This gear turns a tugger's drive wheel. It meets a hardened pinion of 45 teeth, module 2, 18 mm wide, at 99 mm between centres. It is centred on the wheel hub's spigot, 64 mm in diameter and 17 mm long, against a flat shoulder of 96 mm, where six M6 threads lie on an 82 mm circle. The wheel's torque is 17 N m all shift and 40 N m at starts, in both directions. On the side away from the hub a fixed plate stands 3 mm from the spigot's end. A guard keeps out most dust; grease is renewed at services. Two go into each vehicle, 600 a year.

At 99 mm between centres, a 45-tooth pinion of module 2 needs a partner of 54 teeth. At starts the teeth carry 40 / 0.054 = 740 N. On a 17 mm face that bends them with about 740 / (17 × 2 × 0.41) = 53 MPa, so strength is no worry. Wear against a hard pinion is, so the gear is C45 with induction-hardened teeth. It is turned, drilled and hobbed, and its bore is ground after hardening so that the teeth run true on the spigot.

The 17 mm width equals the spigot's length. Screw heads can't stand out, with a fixed plate only 3 mm away. Six counterbores, 11 mm wide and 6.5 deep, sink them and leave 10.5 mm of steel to clamp. Outside the counterbores 5 mm remain to the tooth roots. A chamfer on the hub's side of the bore helps the gear onto the spigot.

The model, in CadQuery:

```python
"""Wheel gear."""

from math import acos, cos, radians, sin, tan
import cadquery as cq

MODULE = 2
GEAR_TEETH = 54
BACKLASH = 0.15
GEAR_W = 17
HUB_SPIGOT = 64
HUB_PCD = 82
LEAD_IN = 0.5  # chamfer at the mouth of a seat
CLEARANCE = {3: 3.4, 4: 4.5, 5: 5.5, 6: 6.6, 8: 9, 10: 11, 12: 13.5}


def gear_outline(module, teeth):
    """Involute teeth of 20 degrees, the first on +x."""
    pitch, pressure = module * teeth / 2, radians(20)
    base, tip, root = pitch * cos(pressure), pitch + module, pitch - 1.25 * module
    half = radians(90 / teeth) - BACKLASH / 2 / pitch + tan(pressure) - pressure

    def flank(r, tooth, side):
        roll = acos(min(base / r, 1))
        angle = radians(360 * tooth / teeth) + side * (half - tan(roll) + roll)
        return r * cos(angle), r * sin(angle)

    outline = cq.Workplane("XY").moveTo(*flank(root, 0, -1))
    for k in range(teeth):
        outline = (
            outline.threePointArc(flank(pitch, k, -1), flank(tip, k, -1))
            .radiusArc(flank(tip, k, 1), -tip)
            .threePointArc(flank(pitch, k, 1), flank(root, k, 1))
            .radiusArc(flank(root, k + 1, -1), -root)
        )
    return outline.close()


SINK_6 = (11, 6.5)  # counterbore for M6

gear = (
    gear_outline(MODULE, GEAR_TEETH)
    .extrude(GEAR_W)
    .faces(">Z")
    .workplane(origin=(0, 0, 0))
    .cskHole(HUB_SPIGOT, HUB_SPIGOT + 2 * LEAD_IN, 90)
    .faces("<Z")
    .workplane(origin=(0, 0, 0))
    .polarArray(HUB_PCD / 2, 0, 360, 6)
    .cboreHole(CLEARANCE[6], SINK_6[0], SINK_6[1])
)

result = gear
```
